A robot arm's balancing cylinder pulls on the arm through this end piece on its piston rod.

- Datum: the axis of the pin that it hangs on, and the mid-plane of the slot that this pin crosses.
- It holds a spherical roller bearing, 25 × 52 × 18 mm, centred on the mid-plane.
- The rod is 40 mm across. Its shoulder stands 94 mm from the pin axis, and an M24 × 3 stub 36 mm long continues toward the pin.
- The pin crosses a cast slot 44 mm wide. The slot's nearest wall is 50 mm from the pin axis.
- The bearing must be replaceable.
- Load: 30 kN pull, rising and falling with each swing of the arm.
- Painted surroundings, dust and wash water. 200 a year.

The piece joins a threaded rod to a bearing under a repeated 30 kN pull. I mill it from C45 flat bar, 80 × 40 mm, down to 36 mm thick, which leaves 4 mm on each side in the slot.

The eye has a 38 mm radius, inside the 50 mm available. The bearing enters from one side against a floor with a 46 mm opening, and a circlip in a 55 mm groove holds it, so it can be changed. At that groove the section is about 910 mm², or 33 MPa.

The shank is 40 mm wide, like the rod, and ends at the 94 mm shoulder. An M24 thread 41 mm deep takes the whole 36 mm stub. Beside the thread the shank carries about 30 MPa. The drill point still stops some 15 mm short of the bearing bore. Radii of 20 mm lead the shank into the eye, where a sharp corner would start a fatigue crack.

The part in CadQuery (millimetres):

```python
"""Rod eye."""

import cadquery as cq

LEAD_IN = 0.5
THREAD_PITCH = {3: 0.5, 4: 0.7, 5: 0.8, 6: 1.0, 8: 1.25, 10: 1.5, 12: 1.75, 14: 1.5, 16: 2.0, 18: 1.0, 22: 1.5, 24: 3.0, 42: 1.5, 70: 2.0}  # 14, 18, 22, 42 and 70 are fine
TAP_DRILL = {3: 2.5, 4: 3.3, 5: 4.2, 6: 5.0, 8: 6.8, 10: 8.5, 12: 10.2, 14: 12.5, 16: 14.0, 18: 17.0, 22: 20.5, 24: 21.0, 42: 40.5}
BEARINGS = {"6001": (12, 28, 8), "6201": (12, 32, 10), "6003": (17, 35, 10), "6204": (20, 47, 14), "6006": (30, 55, 13), "61909": (45, 68, 12), "22205": (25, 52, 18), "22208": (40, 80, 23)}
TIGHT = 0.02
SEAT_D = {name: outer - TIGHT for name, (_, outer, _) in BEARINGS.items()}
BORE_CLIPS = {32: (33.7, 1.2, 1.3), 52: (55, 2, 2.15)}
ROD_END = 94
ROD_EYE = (38, 36, 20)  # radius, thickness, half width of the shank


def seats(z, steps):
    """A stepped seat of (diameter, depth) under the height z, each step with its lead-in."""
    profile, top = [(0, z)], 0
    for d, depth in steps:
        profile += [(d / 2 + LEAD_IN, z - top), (d / 2, z - top - LEAD_IN), (d / 2, z - depth)]
        top = depth
    profile.append((0, z - top))
    return cq.Workplane("XZ").polyline(profile).close().revolve(360, (0, 0, 0), (0, 1, 0))


def stud_hole(d, depth):
    """A blind tapped hole that goes in from the end of the shank, with the drill's point."""
    drill_d = TAP_DRILL[d]
    drill_depth = depth + 2 * THREAD_PITCH[d]
    profile = [
        (-1, 0),
        (-1, d / 2),
        (depth, d / 2),
        (depth, drill_d / 2),
        (drill_depth, drill_d / 2),
        (drill_depth + 0.3 * drill_d, 0),
    ]
    return (
        cq.Workplane("XY", origin=(-ROD_END, 0, 0))
        .polyline(profile)
        .close()
        .revolve(360, (0, 0, 0), (1, 0, 0))
    )


ROD_EYE_SEAT = [(SEAT_D["22205"], (ROD_EYE[1] + BEARINGS["22205"][2]) / 2), (46, ROD_EYE[1] + 1)]
ROD_EYE_GROOVE = (BORE_CLIPS[52][0], BEARINGS["22205"][2] / 2, BORE_CLIPS[52][2])  # diameter, height, width

radius, thickness, half = ROD_EYE
shank = cq.Workplane("XY").box(ROD_END, 2 * half, thickness).translate((-ROD_END / 2, 0, 0))
eye = (
    cq.Workplane("XY")
    .workplane(offset=-thickness / 2)
    .circle(radius)
    .extrude(thickness)
    .union(shank)
    .edges("|Z")
    .filter(lambda e: -radius < e.Center().x < 0)
    .fillet(20)
)

groove_d, groove_z, groove_width = ROD_EYE_GROOVE
groove = cq.Workplane("XY").workplane(offset=groove_z).circle(groove_d / 2).extrude(groove_width)

result = eye.cut(seats(thickness / 2, ROD_EYE_SEAT)).cut(groove).cut(stud_hole(24, 41))
```
